For service, a robot's wrist must come off without opening the gear unit that rolls it. This part stays on the gear unit and receives the wrist. On the gear side the output is 60 mm across, with eight M5 threads on a 44 mm circle and a 5 mm dowel hole at a radius of 22 mm; the unit's fixed case begins 7 mm behind the output face. On the other side, 16 mm ahead of that face, the wrist brings the floor of a 90 mm bore, 21.5 mm deep, a 5 mm dowel hole at a radius of 37 mm, and four M6 screws that slant in at 45 degrees from outside and cross the joint on a 76 mm circle. Counted round the axis from the gear unit's dowel hole, the first M5 thread lies at 22.5 degrees, the first slanted screw at 45 and the wrist's dowel hole at 180; threads and screws are evenly spaced. Leads come through the gear unit in an 18 mm tube that ends at the output face, and pass on without it through the middle. It bears 73 N m of torque at peak and 62 N m of standing bending. 400 a year.

The hub centres two things on one axis and holds threads that are used at every wrist change. 7075-T6 gives strong threads at a third of steel's weight, far out on the arm. The shape is round, so it is turned; rim and pilot are cut in one chucking and run true to each other.

The rim is 90 mm less 0.04 mm of play. It reaches back 5 mm over the 60 mm output, which centres the hub and leaves 2 mm to the fixed case. The 28 mm bore clears the leads.

The M5 heads are sunk so that 10 mm of metal stays under them and the joint face is free. The four slanted threads begin 3 mm in, measured along their own axes, on small spot faces, so the drill starts square. They are 11 mm long, 1.8 diameters, and lie between the M5 holes. Both dowels are pressed into this part, so none is lost with the wrist off.

CAD program (build123d, mm):

```python
"""A4 output hub."""

import math
from typing import NamedTuple
from build123d import *

SHOULDER_X, SHOULDER_Z = 150, 450
LINK_LENGTH = 610
FOREARM_Z, FOREARM_LENGTH = 20, 660
FLANGE_X = 80
POSE = {"A1": -35, "A2": -102, "A3": 153, "A4": -10, "A5": -53, "A6": 6}
RIM_EDGE = 1                      # default size of a Rim's chamfer; this part has no Rim
PLAY = 0.04
PITCH = {3: 0.5, 4: 0.7, 5: 0.8, 6: 1, 8: 1.25, 10: 1.5, 16: 2}
CLEAR = {3: 3.4, 4: 4.5, 5: 5.5, 6: 6.6, 8: 9, 10: 11, 16: 18}
POINT = 140                       # drill point angle


class Ring(NamedTuple):
    """A circle of screws."""
    circle: float
    count: int
    size: int
    start: float = 0

    @property
    def at(self):
        return [polar(self.circle / 2, self.start + 360 * k / self.count) for k in range(self.count)]


class Reducer(NamedTuple):
    """A bought gear unit along z, its output face at z = 0 and its input at the far end; journals: where the bearings of its input shaft begin."""
    out_d: float
    body_d: float
    flange_d: float
    body_from: float
    flange_from: float
    flange_to: float
    length: float
    case_ring: Ring
    out_ring: Ring
    input_d: float
    input_to: float
    bore: float = 0
    seal_d: float = 0
    journals: tuple = ()


def polar(r, angle):
    return r * math.cos(math.radians(angle)), r * math.sin(math.radians(angle))


R4 = Reducer(60, 74, 92, 7, 16, 28, 30, Ring(84, 12, 4, 15), Ring(44, 8, 5, 22.5), 33, 32, bore=20)
DOWEL_D = 5
DOWEL_DEPTH = 6.5
A4_DOWEL = [(R4.out_ring.circle / 2, 0)]
PEDESTAL_H = 130
PIN_GRIP = 0.02
A4_HUB_D, A4_HUB_T, A4_HUB_WEB, WRIST_DOWEL = 90, 16, 10, [(-37, 0)]      # the hub stays on the A4 reducer, and the whole wrist comes off it
WRIST_RING = Ring(76, 4, 6, 45)
WRIST_SLANT = 45


def top(z, x=0, y=0):
    return Plane((x, y, z), (1, 0, 0), (0, 0, 1))


MIDDLE = [(0, 0)]


class Facing(NamedTuple):
    """All that stands above a face is milled off, over w by h."""
    name: str
    on: Plane
    w: float
    h: float
    above: float = 8


class Pocket(NamedTuple):
    """A milled pocket with round corners. cored: the width that is open already, down to the stock on its floor; lead: the chamfer of a seat;
    only: "rough" or "bore", where two set-ups share the work."""
    name: str
    on: Plane
    w: float
    h: float
    r: float
    depth: float
    at: list = MIDDLE
    above: float = 0
    cored: float = 0
    lead: float = 0
    floor: float = 0
    only: str = ""


class Drilled(NamedTuple):
    """Holes of one kind: drill, flat (a spot face or counterbore), tap or ream."""
    name: str
    on: Plane
    at: list
    d: float
    depth: float
    kind: str = "drill"
    through: bool = False
    above: float = 0
    fine: float = 0

    @property
    def pitch(self):
        return self.fine or PITCH[self.d]

    @property
    def drill_d(self):
        return round(self.d - self.pitch + 0.01, 1) if self.kind == "tap" else round(self.d - (0.2 if self.d < 13 else 0.5), 1) if self.kind == "ream" else self.d

    @property
    def drill_depth(self):
        return self.depth + (0 if self.through else 2.5 * self.pitch if self.kind == "tap" else self.kind == "ream")


class Rim(NamedTuple):
    """A chamfer round a milled face, whose outline is a rectangle with round corners or a circle; arc: from and to which angle of the circle."""
    name: str
    on: Plane
    w: float
    h: float
    r: float
    arc: tuple = ()
    size: float = RIM_EDGE

    def path(self, clear=0):
        if self.arc:
            return Wire([Edge.make_circle(self.r + clear, self.on, *self.arc)])
        return oblong(self.on, self.w + 2 * clear, self.h + 2 * clear, self.r + clear).wire()


def bore(name, on, d, depth, **more):
    return Pocket(name, on, d, d, d / 2, depth, **more)


def tapped(name, on, at, size, depth, **more):
    return Drilled(name, on, at, size, depth, "tap", **more)


def cleared(name, on, at, size, depth, **more):
    return Drilled(name, on, at, CLEAR[size], depth, through=True, **more)


def dowel_holes(on, at, pressed=False, depth=DOWEL_DEPTH, **more):
    return Drilled("dowel holes", on, at, DOWEL_D + (-PIN_GRIP if pressed else PIN_GRIP), depth, "ream", **more)


def outline(points, on=Plane.XY, radii=()):
    """A sketch through points; radii rounds the corners, by their number."""
    with BuildSketch(on) as sketch:
        with BuildLine():
            Polyline(*points, close=True)
        make_face()
        for k, r in dict(radii).items():
            fillet(sketch.vertices().sort_by_distance((*points[k], 0))[0], r)
    return sketch.sketch


def oblong(on, w, h, r=0, at=MIDDLE):
    """A sketch of rectangles, slots or circles."""
    with BuildSketch(on) as sketch:
        with Locations(*at):
            if w == h == 2 * r:
                Circle(r)
            elif min(w, h) == 2 * r:
                SlotOverall(max(w, h), 2 * r, rotation=90 * (h > w))
            elif r:
                RectangleRounded(w, h, r)
            else:
                Rectangle(w, h)
    return sketch.sketch


def prism(on, w, h, r, start, end, at=MIDDLE, mode=Mode.ADD):
    extrude(oblong(on.offset(start), w, h, r, at), end - start, dir=on.z_dir, mode=mode)


def spun(points, on=Plane.XY, radii=()):
    """A solid turned from (radius, height) points about the face's normal."""
    with BuildPart() as part:
        revolve(outline(points, Plane(on.origin, on.x_dir, -on.y_dir), radii), Axis(on.origin, on.z_dir))
    return part.part


def machine(features):
    """Takes milled and drilled features off the piece that is being built."""
    for f in features:
        if isinstance(f, Facing):
            prism(f.on, f.w, f.h, 0, 0, f.above, mode=Mode.SUBTRACT)
            continue
        if isinstance(f, Rim):
            path = f.path()
            outward = (path % 0).cross(f.on.z_dir)
            across = Plane(path @ 0, outward, outward.cross(f.on.z_dir))
            sweep(outline([(-f.size - 0.5, 0.5), (0.5, -f.size - 0.5), (0.5, 0.5)], across), path, mode=Mode.SUBTRACT)
            for stop in f.path(0.4).vertices() if f.arc else ():
                add(spun([(0, -f.size - 0.38), (f.size + 0.88, 0.5), (0, 0.5)], f.on.shift_origin(stop)), mode=Mode.SUBTRACT)
            continue
        if isinstance(f, Pocket) and not f.lead:
            prism(f.on, f.w, f.h, f.r, -f.depth, f.above, f.at, Mode.SUBTRACT)
            continue
        if isinstance(f, Pocket):
            wall = [(f.r + f.lead, f.above), (f.r + f.lead, 0), (f.r, -f.lead), (f.r, -f.depth), (0, -f.depth)]
        else:
            tip = 0 if f.through or f.kind == "flat" else f.drill_d / 2 / math.tan(math.radians(POINT / 2))
            wall = [(f.d / 2, f.above), (f.d / 2, -f.depth)]
            wall += [] if f.through else [(f.drill_d / 2, -f.depth), (f.drill_d / 2, -f.drill_depth)]
            wall += [(0, -f.drill_depth - tip)]
        cutter = spun(list(dict.fromkeys([(0, f.above), *wall])))
        add([f.on.location * Pos(*p) * cutter for p in f.at], mode=Mode.SUBTRACT)


class Turned(NamedTuple):
    """A turned shape along z from start: steps of (diameter, up to z) outside and inside, with chamfered edges; point: a larger chamfer at its start;
    flare: the length of a cone that leads up to the last outer step."""
    start: float
    outside: list
    inside: list = ()
    edge: float = 0.5
    point: float = 0
    flare: float = 0

    def contour(self, inner=False):
        steps, way, points, z = self.inside if inner else self.outside, -1 if inner else 1, [], self.start
        for k, (d, to) in enumerate(steps):
            drop = [way * (d - steps[j][0]) / 2 if 0 <= j < len(steps) else 9 for j in (k - 1, k + 1)]
            a, b = [min(self.edge, v / 2) if v > 0 and d else 0 for v in drop]
            a = a if k or inner else max(a, self.point)
            rise, run = (drop[0], self.flare) if self.flare and not inner and k == len(steps) - 1 else (a, a)
            points += [(d / 2 - way * rise, z), (d / 2, z + run), (d / 2, to - b), (d / 2 - way * b, to)]
            z = to
        return list(dict.fromkeys(points)) or [(0, self.start), (0, self.outside[-1][1])]

    def section(self):
        return outline(self.contour() + self.contour(True)[::-1], Plane.XZ)


HUB_SLANTS = [Plane(Rot(0, 0, WRIST_RING.start + 360 * k / WRIST_RING.count) * Pos(WRIST_RING.circle / 2, 0, A4_HUB_T) * Rot(0, WRIST_SLANT, 0)) for k in range(WRIST_RING.count)]
A4_HUB = Turned(-5, [(A4_HUB_D - PLAY, A4_HUB_T)], [(R4.out_d, 0), (28, A4_HUB_T)])
A4_HUB_FACE, A4_HUB_SPOT = top(A4_HUB_T), 3
A4_HUB_CUTS = [cleared("A4 output screws", A4_HUB_FACE, R4.out_ring.at, 5, A4_HUB_T),
               Drilled("counterbores", A4_HUB_FACE, R4.out_ring.at, 9.5, A4_HUB_T - A4_HUB_WEB, "flat"),
               dowel_holes(A4_HUB_FACE, A4_DOWEL, pressed=True, depth=A4_HUB_T, through=True),
               dowel_holes(A4_HUB_FACE, WRIST_DOWEL, pressed=True),
               *[cut for on in HUB_SLANTS for cut in (bore("spot face", on.offset(-A4_HUB_SPOT), 7, 0, above=7), tapped("wrist screw", on.offset(-A4_HUB_SPOT), MIDDLE, WRIST_RING.size, 11))]]
FRAME = {"base": Pos(0, 0, PEDESTAL_H)}
FRAME["column"] = FRAME["base"] * Rot(0, 0, POSE["A1"])
FRAME["link arm"] = FRAME["column"] * Pos(SHOULDER_X, 0, SHOULDER_Z) * Rot(0, POSE["A2"], 0)
FRAME["arm"] = FRAME["link arm"] * Pos(LINK_LENGTH, 0, 0) * Rot(0, POSE["A3"], 0)
FRAME["wrist"] = FRAME["arm"] * Pos(FOREARM_LENGTH, 0, FOREARM_Z) * Rot(POSE["A4"], 0, 0)
FRAME["swing"] = FRAME["wrist"] * Rot(0, POSE["A5"], 0)
FRAME["tool"] = FRAME["swing"] * Pos(FLANGE_X, 0, 0) * Rot(POSE["A6"], 0, 0)
FRAME |= {rotor: FRAME[link] for rotor, link in {
    "A1 input": "column", "A1 rotor": "column", "A2 rotor": "column", "A3 rotor": "arm", "A4 rotor": "arm",
    "A5 input": "wrist", "A5 rotor": "wrist", "A6 input": "swing", "A6 cross shaft": "swing", "A6 rotor": "wrist",
    "A1 feeler": "column", "A2 feeler": "column", "A3 feeler": "arm"}.items()}


def way(link, *v):
    return [round(v, 6) for v in (FRAME[link] * Pos(*v)).position - FRAME[link].position]


shape = A4_HUB
features = A4_HUB_CUTS

with BuildPart() as part:
    revolve(shape.section(), Axis.Z)
    machine(features)

result = part.part
```
